- Job: passes the force of a regulator's setting spring to a rubber diaphragm, and limits how far the diaphragm can be blown back.
- Datum: the face that lies on the rubber. The rubber is flat out to 35 mm diameter, then dips up to 1.5 mm toward this part in a wave that must bend freely.
- Centre: a stud with a 6 mm spigot; its M6 nut, 10 mm across flats and 7 mm high, clamps from the spring side.
- Spring: 21 mm outside, 15.8 inside, up to 238 N.
- Housing: 52 mm bore, with a flat floor 7.4 mm from the datum, open inside 24 mm.
- Motion: 1.5 mm toward the gas, 0.5 mm back, where it must stop on that floor.
- Air side, damp; no gas contact. 10,000 a year.

The part has to be a spring seat and a stop at once, so I draw it as a dish from 1 mm DC01 sheet and zinc plate it. Steel is fine here, since the gas never reaches this side.

The dish is 38 mm across. Its rim reaches 6.9 mm from the rubber face, which leaves 0.5 mm to the housing's floor: exactly the backward travel asked for. The rim lands well outside the 24 mm opening.

The outer edge has a 3 mm radius. It falls away under the start of the rubber's wave, so the wave rolls over a curve and isn't cut by a corner. The 36 mm inside leaves the 21 mm spring and the nut free. A 6.2 mm hole fits over the stud's spigot and centres the plate.

The model, in CadQuery:

```python
"""Diaphragm plate. A dish: its round edge spares the rubber, and its rim stops on the housing's floor.

z = 0 is the face under the spring and nut. The datum, the face on the rubber, is at z = 1, and the rim points to -z.
"""

import cadquery as cq

STUD_M = (6, 1)
LEDGE_Z = 11.5
FREE_PLAY = 0.5
RUBBER_SQUEEZED = 1.6
PLATE_D = 38
PLATE_T = 1
PLATE_R = 3
FLANGE_FLOOR = 2.5
PLATE_Z = LEDGE_Z - RUBBER_SQUEEZED - PLATE_T
PLATE_RIM = FLANGE_FLOOR + FREE_PLAY - PLATE_Z

r, hole = PLATE_D / 2, STUD_M[0] / 2 + 0.1

# A half section to revolve about z
plate = (
    cq.Workplane("XZ")
    .moveTo(hole, 0)
    .lineTo(hole, PLATE_T)
    .lineTo(r - PLATE_R, PLATE_T)
    .tangentArcPoint((r, PLATE_T - PLATE_R), relative=False)
    .lineTo(r, PLATE_RIM)
    .lineTo(r - PLATE_T, PLATE_RIM)
    .lineTo(r - PLATE_T, PLATE_T - PLATE_R)
    .tangentArcPoint((r - PLATE_R, 0), relative=False)
    .close()
    .revolve(360, (0, 0, 0), (0, 1, 0))
)

result = plate
```
